At 4,000 rpm this centrifuge rotor carries two swinging plate carriers, in a chamber of 166 mm radius. From the spindle's axis and the foot of its cone: the cone is 15 mm across at the foot, tapers 1 in 5 and is 22 mm long, with an M8 thread above; a 5 mm driver pin, 19 mm long, crosses it 8.5 mm up. A nut with a 21 mm flange clamps 25 mm up, kept in by an M24 x 1.5 ring with a 28 mm flange. Each carrier is 158 mm long, 90 wide, and hangs between two 18 mm pins, 20 mm deep, on a line 88 mm out and 21 mm up. Each pin pulls outward with 9.4 kN, 4.4 mm clear of its seat. Four 5 mm magnets at 19 mm radius face a sensor below, whose top is 8.5 mm under the cone's foot. Users lift the rotor out and autoclave it at 121 °C. Build 2,000 yearly.

Two opposed pulls of 18.8 kN decide the shape. I start from a 284 mm disc, 38 mm thick, and cut a 160 mm wide notch for each carrier. The solid bars left beside the notches run straight from pin to opposite pin, so the carriers' pulls balance in them. The 44 mm bridge carries the hub and ties the bars together against their own spin: about 21 kN a side with the pins, or some 20 MPa beside the bore.

Above and below a pin's hole about 18.2 x 31.4 mm of the bar remains in all. Direct pull and bending give 16 + 63 = 79 MPa, and the disc's own spin adds roughly 10. The edges of the pin seats are harder pressed, so I use 7075-T6, forged for sound metal, then turned and milled. The notches' corners have 14 mm radii.

The hub's cone centres the rotor. A chamfered groove, 5.2 mm wide and 12 deep, takes the driver, and two dots on top show how it lies.

CAD program (build123d, mm):

```python
"""Rotor. z = 0 is its top, so the cone's foot is at z = -41; x runs out through the carriers."""

from math import cos, radians, sin
from build123d import *

ROTOR_R = 142
ROTOR_T = 38
CROWN_R = 100
CROWN = 2.5
ROTOR_EDGE = 2
BRIDGE, NOTCH, NOTCH_R = 22, 80, 14  # half widths, corner radius
HUB_R, HUB_Z, CONE_R, NUT_SEAT = 23, -41, (7.5, 5), -16
GROOVE_W = 5.2
GROOVE_L = 25
GROOVE_H = 12
MARKS, MARK = [(0, -22), (0, 22)], (4, 0.5)  # two dots show how the groove lies
SKIRT_R, SKIRT_Z, MAGNET_R, MAGNET_ANGLES, MAGNET_HOLE = 15, -45.5, 19, (30, 150, 210, 330), (5.1, 5)  # the rotor's code runs 4 over the sensor
RING_THREAD = 24
RING_PITCH = 1.5
RING_H = 10
RING_FLANGE = (28, 2)
RING_RECESS = RING_FLANGE[0] + 0.8
RING_CORE = RING_THREAD - RING_PITCH
PIVOT_X, PIVOT_Z = 88, -20  # the pins' line; swung out, the carriers reach 45 above it, 25 over the rotor's top
PIN_HOLE = 18
LEAD_IN = 1
UP, DOWN, CUT = (Align.CENTER, Align.CENTER, Align.MIN), (Align.CENTER, Align.CENTER, Align.MAX), Mode.SUBTRACT


def around(r, angles, centre=(0, 0)):
    return [(centre[0] + r * cos(radians(a)), centre[1] + r * sin(radians(a))) for a in angles]


def outline(*corners):
    """A face through corners (x, y) or (x, y, radius)."""
    with BuildSketch() as sketch:
        with BuildLine():
            Polyline(*[c[:2] for c in corners], close=True)
        make_face()
        for x, y, r in (c for c in corners if len(c) == 3):
            fillet(sketch.vertices().sort_by_distance((x, y, 0))[0], r)
    face = sketch.face()
    return face if face.normal_at().Z > 0 else -face


def turned(*corners):
    """A section (r, z) revolved about z."""
    with BuildPart() as part:
        with BuildSketch(Plane.XZ):
            add(outline(*corners))
        revolve()
    return part.part


core, recess, step = RING_CORE / 2, RING_RECESS / 2, -RING_FLANGE[1]
with BuildPart() as rotor:
    add(turned((0, 0), (CROWN_R, 0), (ROTOR_R, -CROWN, ROTOR_EDGE), (ROTOR_R, -ROTOR_T, ROTOR_EDGE), (HUB_R, -ROTOR_T, 0.8), (HUB_R, SKIRT_Z), (SKIRT_R, SKIRT_Z), (SKIRT_R, HUB_Z), (0, HUB_Z)))
    for grow, depth, taper in ((0, GROOVE_H, 0), (2 * LEAD_IN, 2 * LEAD_IN, 45)):
        with BuildSketch(Plane.XY.offset(HUB_Z)):
            SlotOverall(GROOVE_L + grow, GROOVE_W + grow, rotation=90)
        extrude(amount=depth, taper=taper, mode=CUT)
    add(turned((0, 0), (recess, 0), (recess, step), (core, step), (core, NUT_SEAT), (CONE_R[1], NUT_SEAT), (CONE_R[0], HUB_Z), (0, HUB_Z)), mode=CUT)
    Cylinder(RING_THREAD / 2, RING_H + 1, align=DOWN, mode=CUT)
    with BuildSketch(), GridLocations(2 * BRIDGE + ROTOR_R, 0, 2, 1):
        RectangleRounded(ROTOR_R, 2 * NOTCH, NOTCH_R)
    extrude(amount=SKIRT_Z, mode=CUT)
    with BuildSketch(Plane.XZ), Locations((-PIVOT_X, PIVOT_Z), (PIVOT_X, PIVOT_Z)):
        Circle(PIN_HOLE / 2)
    extrude(amount=ROTOR_R, both=True, mode=CUT)
    with Locations(*[(x, y, SKIRT_Z) for x, y in around(MAGNET_R, MAGNET_ANGLES)]):
        Cylinder(MAGNET_HOLE[0] / 2, MAGNET_HOLE[1], align=UP, mode=CUT)
    with Locations(*MARKS):
        Cylinder(MARK[0] / 2, MARK[1], align=DOWN, mode=CUT)

result = rotor.part
```
